Inside a robot forearm, two plates must be held 75 mm apart, square and stiff, round a pair of motors. Three of these distance pieces do it.

In the plane of the plates, with v across and w up, they stand at (-11, 7.5), (19, 7.5) and (0, 43). The motors are 22 mm thick, at (-13, 28) and (13, 28), so the nearest motor surface is 8.8 mm from a piece's axis. The plates are 5 mm and 3 mm thick, and both can be reached from their far side.

Everything ahead hangs on these three. If the wrist stalls with a fingertip against something solid, 45 N at the tip makes 18 N m at the rear plate. The single upper piece then takes it against the lower two, 35.5 mm away. The inside is dry and gets warm. We need 30 a year.

The worst pull falls on the upper piece: 18,000/35.5 = 510 N. That is a light load for a metal rod, so simple making decides the rest. Each pillar is a 75 mm length of 8 mm 6061 bar, faced and tapped at both ends. Facing sets the distance between the plates and keeps them square.

At 8 mm diameter the surface stays 4.8 mm from the nearest motor. Where the thread is cut, about 38 mm² is left, so 510 N makes 14 MPa. The 45 N sideways, shared by three, adds about 12 MPa of bending.

The threads are M4 and 10.5 mm deep. A 12 mm screw enters by 7 mm through the thick plate and by 9 mm through the thin one, so one screw length serves both ends and never bottoms. Both ends are alike, and the pillar can go in either way round.

The model, in CadQuery:

```python
"""Pillar."""

import cadquery as cq

PITCH = {1.6: 0.35, 2: 0.4, 2.5: 0.45, 3: 0.5, 4: 0.7, 5: 0.8, 6: 1}
LEAD_IN = 0.3
PILLAR_D = 8
PILLAR_LONG = 75


def pillar_thread(d):
    return 2 * d + 2.5


def tapped(body, face, d, depth):
    """A blind thread, drilled two pitches deeper."""
    core = d - PITCH[d]
    body = body.faces(face).workplane().hole(core, depth + 2 * PITCH[d])
    return body.faces(face).workplane().hole(d, depth)


d = PILLAR_D
thread = 4

part = cq.Workplane("XY").circle(d / 2).extrude(PILLAR_LONG).edges("%CIRCLE").chamfer(LEAD_IN)
part = tapped(part, "<Z", thread, pillar_thread(thread))
part = tapped(part, ">Z", thread, pillar_thread(thread))

result = part
```
